- Fixed contact of a knife switch: a copper blade drops into it and carries 30 A, or 10 kA briefly in a fault. It must press on both faces of the blade.
- Datum: the seat on the copper conductor, at the M5 screw that comes up from below.
- The blade is 3 mm thick and pivots 70 mm away. Closed, it lies over the screw from 18.5 to 32.5 mm above the seat. Its lower edge is bevelled to 1 mm and reaches full thickness 22 mm above the seat.
- The screw's nut is a loose plate, 12 x 13 x 5 mm, lying on the contact's foot. No spanner reaches it, so it must not turn.
- Room inside the arc chute: 20 mm across the blade, 13.6 mm along it, 36 mm high.
- 6,000 a year are needed.

The blade needs pressure from both sides, so the jaw is one U-shaped strip with two sprung leaves. Phosphor bronze 1 mm thick gives the spring and still conducts: two leaves 12 mm wide are 24 mm², or 1.25 A/mm² at 30 A. It is formed in a progressive die and tinned.

The leaves touch the blade between about 22.7 and 26.5 mm above the seat, just above the bevel, where it has its full 3 mm. Free, each leaf stands 0.7 mm further in, a gap of 1.6 mm, so the blade's 1 mm edge enters before it has to spread anything. Each leaf then presses with roughly 110,000 × 12 × 0.7 / (4 × 23³) = 19 N. Free, the tips flare to about 4 mm to catch a blade that is slightly off centre.

Lower down the leaves run parallel, 16 mm apart. The nut plate measures about 17 mm over its corners and cannot turn between them. In a fault both leaves carry current the same way, so they pull together onto the blade.

The part in OpenSCAD (millimetres):

```openscad
// Jaw.

$fn = 96;

M5_HOLE = 5.5;
BRONZE = 1;
BLADE = [78, 14, 3];
eps = 0.01;

function unit(v) = v / norm(v);
function left(v) = [-v.y, v.x];
function reverse(list) = [for (i = [len(list) - 1 : -1 : 0]) list[i]];

// The arc round one corner, shifted d to the left of the line.
function bend(here, corner, beyond, t, r, d) =
    let (
        into = unit(corner - here),
        out = unit(beyond - corner),
        turn = atan2(into.x * out.y - into.y * out.x, into * out),
        radius = r + (turn > 0 ? t : 0),
        setback = radius * tan(abs(turn) / 2),
        centre = corner - into * setback + sign(turn) * radius * left(into),
        heading = atan2(into.y, into.x),
        steps = ceil($fn * abs(turn) / 360)
    )
    [for (k = [0 : steps])
        let (a = heading + turn * k / steps)
        centre - (sign(turn) * radius - d) * [-sin(a), cos(a)]];

// The line through the points with its corners bent, shifted d to the left.
function bent_line(points, t, r, d) =
    let (n = len(points))
    concat(
        [points[0] + d * left(unit(points[1] - points[0]))],
        [for (i = [1 : n - 2])
            each bend(points[i - 1], points[i], points[i + 1], t, r, d)],
        [points[n - 1] + d * left(unit(points[n - 1] - points[n - 2]))]
    );

// A strip on the left of the line through the points, with this inside radius.
module bent(points, t, r, width) {
    linear_extrude(width, center = true)
        polygon(concat(
            bent_line(points, t, r, 0),
            reverse(bent_line(points, t, r, t))
        ));
}

// Down the right leg and up the left one.
function both_legs(leg) = concat(reverse(leg), [for (p = leg) [-p.x, p.y]]);

// drawn as the blade spreads it; free, each leaf stands 0.7 further in
face = BLADE[2] / 2;
leg = [[8, BRONZE], [8, 9], [face, 22], [face, 27], [face + 1.3, 31]];

difference() {
    rotate([90, 0, 0])
        bent(both_legs(leg), BRONZE, 2, 12);
    translate([0, 0, -eps])
        cylinder(h = BRONZE + 2 * eps, d = M5_HOLE);
}
```
